A handlebar display is held by a hinged strap that closes under the bar and is drawn up by one screw. Work from the bar's axis, with Y across the bar and Z toward the display.

- Bar: 22.2 mm, sometimes 22.0 mm.
- Hinge: pin along the bar at Y 14.3, Z -0.25, 2.5 mm thick, 2.58 mm over its knurled middle; it must turn with the strap. The fork's slot is 9.4 mm wide and its ears have a radius of 3.2 mm.
- Screw: M4 at Y -15.7, pulling toward +Z, with a 7 mm head.
- The display's flat saddle, 18 mm wide, is at Z 0.9, from Y -11 to -20.

The screw pulls with up to 1,250 N; keep the pin below about 800 N, because the fork is plastic. The strap must swing clear so that the bar can enter sideways. It lives outdoors at -20 to +60 °C. Quantity: 100,000 a year.

If the bar took the whole load, the pin would see 1,250 x 30 / 14.3 - 1,250 = 1,370 N. So the lug has a heel that meets the saddle after 0.8 mm of take-up and shares the force. At the bar this is still 0.35 mm of closing, enough for 22.0 mm. But a 22.2 mm bar fills the bore with the heel still 0.8 mm off the saddle, so there the heel helps only once the strap and the fork have flexed that far. Until then the pin sees 15.7 / 14.3 = 1.1 times the screw's pull, and passes 800 N at a pull of 730 N. I estimate 700 N on the pin, which can hold only if the heel lands before the pull reaches 640 N, to be tested on a 22.2 mm bar. If the pin sees more than 800 N, the screw's pull must be held to 730 N.

The load stays on for years, so I use PA6-GF30, injection moulded, with a slide for the pin hole. The half ring is a 2 mm band, 18 mm wide. Its knuckle is 8.9 mm wide with a 2.5 mm hole, which the knurl bites into. Shoulders beside the knuckle clear the fork and stop the opened strap against it.

The lug is 3.3 mm thick, with a 4.5 mm screw hole and a shallow seat for the head. Tightened with no bar inside, the heel carries nearly all the force, so that must be avoided.

The part in CadQuery (millimetres):

```python
"""Strap."""

from math import acos, cos, degrees, radians, sin, sqrt, tan
import cadquery as cq


def polar(radius, angle, centre=(0, 0)):
    return centre[0] + radius * cos(radians(angle)), centre[1] + radius * sin(radians(angle))


EDGE = 0.4
RIB_DRAFT = 0.6
BORE_R = 22.2 / 2  # standard 22.2 mm (7/8 inch) handlebar
CLAMP_W = 18
FORK_R = 3.2
PIN_ANGLE = -1
PIN = PIN_Y, PIN_Z = polar(BORE_R + FORK_R, PIN_ANGLE)
PIN_D = 2.5
BAND, KNUCKLE_R, KNUCKLE_W, STRAP_DRAFT = 2, 2.9, 8.9, 1
LUG_IN, LUG_OUT, LUG_END, LUG_BLEND = -0.6, -3.9, -19.5, 5
HEEL_H, HEEL_W, HEEL_INSET = 0.7, 1.8, 0.2  # leaves 0.8 of take-up, which grips bars from 22.0 mm
SHOULDER = [(9.8, -2.8), (14.5, -5.7)]
SCREW_Y = -15.7
SCREW_HOLE = 4.5
SPOT_D = 7.4
SEAT = -3.7


def flanks(half, draft):
    """The room between two drafted flanks, half a width from the middle at z = 0."""
    points = [(side * (half + z * tan(radians(draft))), z) for side, z in ((-1, -20), (1, -20), (1, 30), (-1, 30))]
    return cq.Workplane("XZ").polyline(points).close().extrude(40, both=True)


def strap_blank():
    """The strap's outside, with the bore still full."""
    outer = BORE_R + BAND
    flank = degrees(acos((outer - KNUCKLE_R) / (BORE_R + FORK_R))) - PIN_ANGLE
    # Centre of the blend between the band and the lug
    blend_z = LUG_OUT - LUG_BLEND
    blend_y = -sqrt((outer + LUG_BLEND) ** 2 - blend_z**2)
    on_band = outer / (outer + LUG_BLEND)
    blank = (
        cq.Workplane("YZ")
        .moveTo(LUG_END + 0.1, LUG_OUT)
        .lineTo(LUG_END, LUG_IN)
        .lineTo(-BAND, LUG_IN)
        .lineTo(BAND, PIN_Z)
        .lineTo(PIN_Y - KNUCKLE_R, PIN_Z)
        .threePointArc((PIN_Y, PIN_Z + KNUCKLE_R), polar(KNUCKLE_R, -flank, PIN))
        .lineTo(*polar(outer, -flank))
        .threePointArc((0, -outer), (blend_y * on_band, blend_z * on_band))
        .tangentArcPoint((blend_y, LUG_OUT), relative=False)
        .close()
        .extrude(CLAMP_W, both=True)
        .intersect(flanks(CLAMP_W / 2, STRAP_DRAFT))
    )
    blank = (
        blank.edges()
        .filter(lambda e: abs(e.Center().x) > 1 and e.Center().z < LUG_IN - 0.5)
        .fillet(EDGE)
    )
    spot = cq.Solid.makeCone(
        SPOT_D / 2, SPOT_D / 2 + 0.1, 6, pnt=cq.Vector(0, SCREW_Y, SEAT), dir=cq.Vector(0, 0, -1)
    )
    return blank.cut(cq.Workplane(obj=spot))


def knuckle_hole(length=KNUCKLE_W + 2):
    """Takes the pin's knurl."""
    return (
        cq.Workplane("YZ", origin=(-KNUCKLE_W / 2 - 1, PIN_Y, PIN_Z))
        .circle(PIN_D / 2)
        .extrude(length)
    )


def make_strap():
    shoulders = (
        cq.Workplane("YZ")
        .polyline([*SHOULDER, (20, SHOULDER[1][1]), (20, 5), (SHOULDER[0][0], 5)])
        .close()
        .extrude(CLAMP_W, both=True)
        .cut(flanks(KNUCKLE_W / 2, -RIB_DRAFT))
    )
    bore = cq.Workplane("YZ").circle(BORE_R).extrude(CLAMP_W, both=True)
    # The heel lands on the saddle once the bar is gripped, and takes part of the screw's force off the hinge
    heel = (
        cq.Workplane("XY", origin=(0, LUG_END + HEEL_INSET + HEEL_W / 2, LUG_IN))
        .box(CLAMP_W - 1.6, HEEL_W, HEEL_H, centered=(True, True, False))
    )
    screw_hole = cq.Workplane("XY", origin=(0, SCREW_Y, 0)).circle(SCREW_HOLE / 2).extrude(-SEAT, both=True)
    return (
        strap_blank()
        .cut(bore)
        .cut(shoulders)
        .union(heel)
        .cut(screw_hole)
        .cut(knuckle_hole())
    )


result = make_strap()
```
